- One of 18 fingers that bridge a fixed arm and a plug-in pin in a 12 kV breaker. Each panel has six such sockets: 64,800 fingers a year.
- Datum: the middle plane of a 4 mm cage plate that holds the fingers. Its 18 slots are 5.3 mm wide, with their floors at radius 30.1 mm.
- The finger presses on the arm 24 mm behind the datum and on the pin 24 mm ahead of it, both Ø49 mm there. Between its waist and the cage the arm is Ø53 mm.
- Two garter springs, 6 mm thick, sit round the fingers 19 mm either side of the datum. Each presses every finger with about 27 N.
- The pin arrives from the front and may be 2 mm off centre.
- A shroud of Ø88 mm surrounds the set; its floor is 34 mm behind the datum.
- Per finger: 1,250 A / 18 = 69 A, and 1.75 kA for 3 s.

At 64,800 a year a blanking tool pays, so every feature lies in the outline of a flat piece. It is blanked from 5 mm copper strip in one stroke, tumbled to take off the burrs and silvered for the sliding contact.

The finger is 62 mm long and the same at both ends, so it can't be fitted the wrong way round. Rounded noses touch the arm and the pin, and the slope outside each nose lets the pin push the fingers apart. Between the noses the inner edge steps back 4 mm, which clears the Ø53 mm arm by 2 mm.

A 4.2 mm notch in the middle hangs on the cage. A pin 2 mm off centre moves the finger 1 mm there. The notch has 1.4 mm of room inward and 1.6 mm of hold outward, so the finger follows and stays hooked.

Hollows in the back seat the springs. Beside them the finger is narrowest, about 7.5 mm: 69 A / 37 mm² = 1.9 A/mm².

CAD program (OpenSCAD, mm):

```openscad
// Tulip finger. z runs along it from its rear end; the datum, the cage's middle plane, is at z = 31.

$fn = 96;

FINGER_T = 5;
FINGER_L = 62;

function unit(v) = v / norm(v);
function reverse(list) = [for (i = [len(list) - 1 : -1 : 0]) list[i]];
function other_end(corners) = [for (c = corners) [c[0], FINGER_L - c[1], c[2]]];

// The points of one corner, rounded by an arc that is tangent to both sides.
function rounded(before, point, after, r) =
    let (
        way_in = unit(point - before),
        way_out = unit(after - point),
        turn = atan2(cross(way_in, way_out), way_in * way_out),
        side = sign(turn),
        centre = point - way_in * r * tan(abs(turn) / 2)
            + side * r * [-way_in[1], way_in[0]],
        start = atan2(way_in[1], way_in[0]) - 90 * side,
        steps = ceil($fn * abs(turn) / 360)
    )
    [for (i = [0 : steps])
        let (angle = start + turn * i / steps)
        centre + r * [cos(angle), sin(angle)]];

// A face from corners [u, v, radius]; radius 0 leaves the corner sharp.
module outline(corners) {
    n = len(corners);
    xy = [for (c = corners) [c[0], c[1]]];
    polygon([
        for (i = [0 : n - 1])
            each corners[i][2] == 0
                ? [xy[i]]
                : rounded(xy[(i + n - 1) % n], xy[i], xy[(i + 1) % n], corners[i][2])
    ]);
}

// x runs outward from the pin's skin; the notch hangs on the cage, with room to follow a pin that is 2 off centre.
half = [[4, 0, 2.5], [0, 5, 4], [0, 9, 4], [4, 14, 4], [4, 28.9, 0], [7, 28.9, 0]];
back = [[13.5, 0, 2.5], [13.5, 8, 2.5], [11, 11, 2.5], [11, 13, 2.5], [16, 19, 4]];
finger_outline = concat(half, other_end(reverse(half)), other_end(back), reverse(back));

module finger() {
    rotate([90, 0, 0])
        linear_extrude(FINGER_T, center = true)
            outline(finger_outline);
}

finger();
```
